A kit greenhouse has an upright at each of its four corners, where a side wall meets an end wall. One part should serve all four.

Datum: the vertical line where the two walls' inner planes meet, from the sill's top.
- It stands on the sill. The roof's first fold is 1428 mm up, and the sloping member above starts 18 mm past it.
- M6 hexagon bolts (10 mm across flats, head 4 mm) hold sills, ties and diagonals to both inner faces, 15 mm from the datum. Their heights differ from corner to corner.
- The eave rail is held to the side wall's inner face, on the same line and 30 mm below the fold, by an M6 x 10 bolt from inside. It screws into a slot nut, 10 x 16 x 5 mm, and 6.5 mm high over its sprung ball.
- A cast arm, 10 x 6 mm, enters from the top on the end wall's bolt line, down to 72 mm below the fold, and is screwed from inside.
- A 6 mm pane in each wall has its edge 22.5 mm from the datum and its inner face 20.2 mm outside the wall's inner plane. It needs 1 mm to grow at that edge.
- Snow: up to 1.5 kN downward.
- Outdoors; 12,000 a year.

Bolts at heights that change from corner to corner rule out drilled holes if one part is to serve all four. I make the post a 6063-T6 extrusion with a bolt slot in each inner face, 15 mm from the corner. The slots are 10.4 mm wide, so a 10 mm head slides but can't turn, and 6.5 mm deep, which also takes the 6 mm cast arm from the top and the rail's slot nut, whose ball bears on the slot's floor.

Each leg ends in a groove 6.5 mm wide and 13.5 mm deep. Its bottom is 21.5 mm from the datum, which leaves the pane its 1 mm and covers 12.5 mm of it.

Between the slots and the outer skins the section closes into one hollow, which resists twisting. Walls are 1.3 mm, and the lips under the bolt heads 2 mm. The area is about 386 mm², so 1.5 kN gives 3.9 MPa.

The post is sawn square at 1410 mm, 18 mm short of the fold, and needs no other work.

CAD program (OpenSCAD, mm):

```openscad
// Corner post. The datum line is the z axis, but z = 0 lies at mid-length, 705 mm above the sill. Outward is +x and +y.

$fn = 96;

BASE_H = 110;
EAVE = 1549;
STEEP = 54;  // pitches of the two roof slopes, which are equally long
SHALLOW = 18;
FOLD = STEEP - SHALLOW;  // eave, knee and ridge all turn by this angle
BAR_W = 40;
BAR_D = 28;
WALL = 1.3;
LIP = 2;
SLOT = 10.4;
SLOT_DEEP = 6.5;
HOLE = 6.6;
GROOVE = 6.5;
SLOT_IN = 15;
END = 18;

HALF = BAR_W / 2;
EAVE_Z = EAVE - BAR_D * tan(FOLD / 2);
SILL_Z = BASE_H + LIP;
STUD_L = EAVE_Z - END - SILL_Z;
GLASS_Y = BAR_D - WALL - GROOVE;  // inner face of the glazing
SEAT = SLOT / 2 + WALL;  // bottom of a glazing groove from the centre line
SLOT_FLOOR = LIP + SLOT_DEEP;

// Close a leg's outline, given from the slot's centre line, with its mirror image about x = y.
function both_legs(points) =
    let (leg = [for (p = points) [p.x - SLOT_IN, p.y]])
    concat(leg, [for (i = [len(leg) - 2 : -1 : 1]) [leg[i].y, leg[i].x]]);

// A slot and a groove in each leg.
module corner_section() {
    difference() {
        polygon(both_legs([
            [SLOT_IN + BAR_D, BAR_D],
            [-HALF, BAR_D],
            [-HALF, BAR_D - WALL],
            [-SEAT, BAR_D - WALL],
            [-SEAT, GLASS_Y],
            [-HALF, GLASS_Y],
            [-HALF, GLASS_Y - WALL],
            [-SEAT, GLASS_Y - WALL],
            [-SEAT, LIP],
            [-HALF / 2, LIP],
            [-HALF / 2, 0],
            [-HOLE / 2, 0],
            [-HOLE / 2, LIP],
            [-SLOT / 2, LIP],
            [-SLOT / 2, SLOT_FLOOR],
            [SLOT / 2, SLOT_FLOOR],
            [SLOT / 2, LIP],
            [HOLE / 2, LIP],
            [HOLE / 2, 0],
            [SLOT_IN, 0],
        ]));
        polygon(both_legs([
            [SLOT_IN + BAR_D - WALL, BAR_D - WALL],
            [-SLOT / 2, BAR_D - WALL],
            [-SLOT / 2, SLOT_FLOOR + WALL],
            [SEAT, SLOT_FLOOR + WALL],
            [SEAT, LIP],
            [SLOT_IN + LIP, LIP],
        ]));
    }
}

length = STUD_L;

linear_extrude(height = length, center = true)
    corner_section();
```
